This housing carries the electronics behind and above a stepper motor 42 mm square and 48 mm long. Positions are from the shaft axis and the motor's rear face, rearward positive. The motor offers a 13.95 mm spigot 1.6 mm high, four M2.5 threads on a 21 mm circle at 45°, and a 9.9 × 4.5 mm lead socket 16.2 mm above the axis. M2 screws hold two upright boards, fronts at 6.6 mm (±9.5 mm across) and 16 mm (±15.3 mm), and a level board, underside 27.4 mm up (±14.3 mm across, at −10.5 and −36.5 mm). A rear cover takes M2.5 screws at (±15.3, 15.3) and (±14.5, −15.3) mm, 16 mm back; its mouth is 38 mm wide inside, from 19 mm below the axis to 34 mm above, and its roof has two slots at ±17.9 mm, 2.9 mm wide and open for 8.5 mm from the mouth. A panel, 39.4 × 0.8 mm and 62.7 mm long, from −42.3 to 20.4 mm, closes the top at 36.5 mm. A hand may press 150 N down on the top at −43 mm. Width is limited to 42.3 mm; 20,000 a year.

Boards lie in two directions, so the housing is an L: an upright plate behind the motor and a tray reaching forward over it. A380 is die-cast along the shaft, with a slide for the tray. Posts for the three boards and the cover come in the same shot, with draft, and are then tapped.

The plate is 2 mm thick. Its 14 mm bore centres on the spigot, and a 12.4 × 5.6 mm window passes the lead socket.

The hand's load sets the ribs: 150 N × 44 mm is 6.6 N·m, carried through the plate beside that window. The plate alone would see about 330 MPa. Two ribs, 8 mm deep, run from below the lower motor screws up into the tray and bring it to about 86 MPa, against a yield near 160 MPa. The ribs also locate the cover and carry the panel's tail.

At the plate the tray's floor is 2.2 mm thick. A 0.8 mm recess lays the panel flush.

The model, in CadQuery:

```python
"""Drive housing.

x runs across and y up from the shaft axis; z runs rearward from the plate's rear face, 2 behind the motor's.
SEAM_X, BOX_FRONT, PANEL_FROM, PANEL_TO and TRAY_POST_X count from the motor's front face, HEIGHT and BOARD_Z from its underside.
The interface board is the level one; of the two upright ones, the encoder board is nearer the motor and the power board behind it.
"""

import math
import cadquery as cq

FRAME = 42
AXIS_Z = FRAME / 2
HEIGHT = 57.5
CORNER = 4
FRONT_L = 8
REAR_L = 9
PLATE_T = 2
LEAD_IN = 0.3
SHEET_T, STATOR_SHEETS = 0.5, 62  # the motor's stator stack, 31 of its 48 length
STACK_L = SHEET_T * STATOR_SHEETS
POCKET_DRAFT = 3
ROOT_R = 0.6
NOTCH_Y = 16.2
HOUSING_SCREW_R = 10.5
STACK_X = FRONT_L
REAR_X = STACK_X + STACK_L
MOTOR_L = REAR_X + REAR_L
SEAM_X = MOTOR_L + PLATE_T
ENCODER_POST_X, ENCODER_POST_H = 9.5, 4.6
TOP = HEIGHT - AXIS_Z
BOX_FRONT, BOX_UNDER, BOX_R, BOX_DRAFT = 4.5, 42.6 - AXIS_Z, 5, 0.6
BOX_L = SEAM_X - BOX_FRONT
WALL, TRAY_WALL, INNER_DRAFT, POST_DRAFT = 2, 2.5, 2, 2
TRAY_FLOOR = BOX_UNDER + 2.2
HOUSING_BORE, WINDOW_W, WINDOW_H = 14, 12.4, 5.6
LIP_T, LIP_H, LIP_L, LIP_PLAY = 1.9, 1.5, 16, 0.15
RIB_H, RIB_FROM, WEB_TOP, WEB_L, WEB_W, UPPER_WEB_L = 8, -9, 26.8, 7, 2.3, 2.2
LUG_H, LUG_L = 6, 11
COVER_SCREW_X = 15.3
COVER_SCREW_Y = 15.3
LOWER_SCREW_X = 14.5
POST_D, POST_H, SMALL_POST_D = 6, 14, 5
POWER_POST_X = 15.3
TRAY_POST_X, TRAY_POST_Y = (11.5, 37.5), 14.3
COVER_TAP = 6
BOARD_TAP = 4.2
M25_CLEAR = 2.9
ROOM_DRAFT = 1.6
ROOM_R = 1.5
ROOF = 2.5
PANEL_T, PANEL_W, PANEL_FROM, PANEL_TO, PANEL_R = 0.8, 39.4, 5.7, 68.4, 4
PANEL_PLAY = 0.1
BOARD_T = 1.6
BOARD_Z = 50  # top of the interface board
TRAY_POST_TOP = BOARD_Z - BOARD_T - AXIS_Z


def slope(degrees):
    return math.tan(math.radians(degrees))


def polar(radius, degrees):
    return radius * math.cos(math.radians(degrees)), radius * math.sin(math.radians(degrees))


def corners(x, y):
    return [(x, y), (-x, y), (-x, -y), (x, -y)]


HOUSING_SCREWS = [polar(HOUSING_SCREW_R, 45 + 90 * k) for k in range(4)]
COVER_SCREWS = corners(COVER_SCREW_X, COVER_SCREW_Y)[:2] + corners(LOWER_SCREW_X, COVER_SCREW_Y)[2:]
ENCODER_POSTS = [(-ENCODER_POST_X, 0), (ENCODER_POST_X, 0)]
POWER_POSTS = [(-POWER_POST_X, 0), (POWER_POST_X, 0)]
TRAY_POSTS = [(x, side * TRAY_POST_Y) for x in TRAY_POST_X for side in (-1, 1)]


def cone(bottom_d, height, draft):
    """A boss that narrows upward by its draft."""
    return cq.Workplane(obj=cq.Solid.makeCone(bottom_d / 2, bottom_d / 2 - height * slope(draft), height))


def post(bottom_d, height, draft):
    """A drafted post with a round at its root."""
    foot = bottom_d / 2
    section = (
        cq.Sketch()
        .polygon([(0, -0.5), (foot + ROOT_R, -0.5), (foot + ROOT_R, 0), (foot, 0), (foot - height * slope(draft), height), (0, height), (0, -0.5)])
        .vertices(cq.NearestToPointSelector((foot, 0, 0)))
        .fillet(ROOT_R - 0.05)
    )
    return cq.Workplane("XZ").placeSketch(section).revolve(360, (0, 0, 0), (0, 1, 0))


def rounded(width, height, radius):
    return cq.Sketch().rect(width, height).vertices().fillet(radius)


def tapped(body, points, top, size, pitch, depth):
    """Blind threads at the points, going down from the top, with their drill 3 pitches deeper."""
    drill = size - pitch
    return (
        body.copyWorkplane(cq.Workplane("XY", origin=(0, 0, top)))
        .pushPoints(points)
        .hole(size, depth)
        .pushPoints(points)
        .hole(drill, depth + 3 * pitch)
    )


def level(y, x=0, z=0):
    """A level sketch plane that looks down; its x and y are the piece's x and z."""
    return cq.Workplane("XZ", origin=(x, y, z))


RIB_X = FRAME / 2 - WALL - LIP_PLAY - LIP_T / 2


def side_rib():
    """Runs up the plate at +x and on into the tray's wall. Its top carries the panel's tail, and a lug behind that the cover's roof."""
    lug_top = TOP - ROOF - LIP_PLAY
    upper_web = (
        level(WEB_TOP, RIB_X)
        .rect(WEB_W, 2 * UPPER_WEB_L)
        .extrude(WEB_TOP - TOP, taper=INNER_DRAFT / 2)
        .cut(cq.Workplane("XY").box(2 * FRAME, 2 * HEIGHT, FRAME, centered=(True, True, False)))
    )
    web = level(WEB_TOP, RIB_X, -WEB_L / 2).rect(WEB_W, WEB_L).extrude(WEB_TOP - TRAY_FLOOR + 0.6)
    rib = (
        cq.Workplane("XY", origin=(RIB_X, (RIB_FROM + TOP) / 2, 0))
        .placeSketch(rounded(LIP_T, TOP - RIB_FROM, 0.5))
        .extrude(RIB_H, taper=ROOM_DRAFT)
    )
    lug_section = (
        cq.Sketch()
        .rect(LIP_T, LUG_H)
        .vertices(">(1,1,0)")
        .fillet(ROOM_R - LIP_PLAY)
        .reset()
        .vertices("<X or <Y")
        .fillet(0.45)
    )
    lug = (
        cq.Workplane("XY", origin=(RIB_X, lug_top - LUG_H / 2, 0))
        .placeSketch(lug_section)
        .extrude(LUG_L, taper=ROOM_DRAFT)
    )
    return upper_web.union(web).union(rib).union(lug)


# an upright plate behind the motor, and a tray, open above and behind, that reaches forward over it
half, nose = FRAME / 2, FRAME / 2 - BOX_L * slope(BOX_DRAFT)
housing = (
    level(TOP)
    .polyline([(-half, 0), (-nose, -BOX_L), (nose, -BOX_L), (half, 0)])
    .close()
    .extrude(TOP + half)
    .edges("|Y and <Z")
    .fillet(BOX_R)
)
motor_room = (
    cq.Workplane("YZ")
    .polyline([(BOX_UNDER, -PLATE_T), (-FRAME, -PLATE_T), (-FRAME, -BOX_L - 1), (BOX_UNDER + (BOX_L - 1) * slope(BOX_DRAFT), -BOX_L - 1)])
    .close()
    .extrude(FRAME, both=True)
    .edges(cq.NearestToPointSelector((0, BOX_UNDER, -PLATE_T)))
    .fillet(ROOT_R)
)
drive_outline = (
    cq.Workplane("XY")
    .polyline([(half, TOP + 1), (-half, TOP + 1), (-half, CORNER - half), (CORNER - half, -half), (half - CORNER, -half), (half, CORNER - half)])
    .close()
    .extrude(-BOX_L - 1, taper=BOX_DRAFT / 2)
)
housing = housing.cut(motor_room).intersect(drive_outline)

# the tray, its two ribs, the panel's seat and the posts of the interface board
room = (
    level(TOP)
    .placeSketch(rounded(FRAME - 2 * TRAY_WALL, 2 * (BOX_L - TRAY_WALL), BOX_R - WALL))
    .extrude(TOP - TRAY_FLOOR, taper=INNER_DRAFT)
    .faces("<Y")
    .edges()
    .fillet(ROOT_R)
)
rib = side_rib()
recess = (
    level(TOP, z=(PANEL_FROM + PANEL_TO) / 2 - SEAM_X)
    .placeSketch(rounded(PANEL_W + 3 * PANEL_PLAY, PANEL_TO - PANEL_FROM + 3 * PANEL_PLAY, PANEL_R + PANEL_PLAY))
    .extrude(PANEL_T, taper=POCKET_DRAFT)
)
housing = housing.cut(room).union(rib).union(rib.mirror("YZ")).cut(recess)
tray_post = post(SMALL_POST_D, TRAY_POST_TOP - TRAY_FLOOR, POCKET_DRAFT).rotate((0, 0, 0), (1, 0, 0), -90)
for x, y in TRAY_POSTS:
    housing = housing.union(tray_post.translate((y, TRAY_FLOOR, x - SEAM_X)))

# posts for the cover, the power board and the encoder board
upright_posts = [
    (COVER_SCREWS, post(POST_D, POST_H, POST_DRAFT)),
    (POWER_POSTS, post(SMALL_POST_D, POST_H, POST_DRAFT)),
    (ENCODER_POSTS, cone(SMALL_POST_D - 0.5, ENCODER_POST_H, POCKET_DRAFT)),
]
for points, shape in upright_posts:
    for x, y in points:
        housing = housing.union(shape.translate((x, y, 0)))

# with the ribs and their lugs, a lip below locates the cover
lip = (
    cq.Workplane("XY", origin=(0, -RIB_X, 0))
    .placeSketch(rounded(LIP_L, LIP_T, 0.6))
    .extrude(LIP_H, taper=2 * POCKET_DRAFT)
)
housing = housing.union(lip)

# the way of the phase leads, and the bore for the motor's spigot
window = (
    cq.Workplane("XY", origin=(0, NOTCH_Y, 0))
    .placeSketch(rounded(WINDOW_W, WINDOW_H, 1.2))
    .extrude(-PLATE_T, taper=POCKET_DRAFT)
)
housing = (
    housing.cut(window)
    .copyWorkplane(cq.Workplane("YX", origin=(0, 0, -PLATE_T)))
    .pushPoints([(0, 0)])
    .cskHole(HOUSING_BORE, HOUSING_BORE + 2 * LEAD_IN, 90, 2 * PLATE_T)
)

housing = housing.copyWorkplane(cq.Workplane("XY")).pushPoints(HOUSING_SCREWS).hole(M25_CLEAR, PLATE_T)
housing = tapped(housing, COVER_SCREWS, POST_H, 2.5, 0.45, COVER_TAP)
housing = tapped(housing, POWER_POSTS, POST_H, 2, 0.4, BOARD_TAP)
housing = tapped(housing, ENCODER_POSTS, ENCODER_POST_H, 2, 0.4, BOARD_TAP)
housing = (
    housing.copyWorkplane(cq.Workplane("ZX", origin=(0, TRAY_POST_TOP, 0)))
    .pushPoints([(x - SEAM_X, y) for x, y in TRAY_POSTS])
    .hole(2, TRAY_POST_TOP - BOX_UNDER)
)

result = housing
```
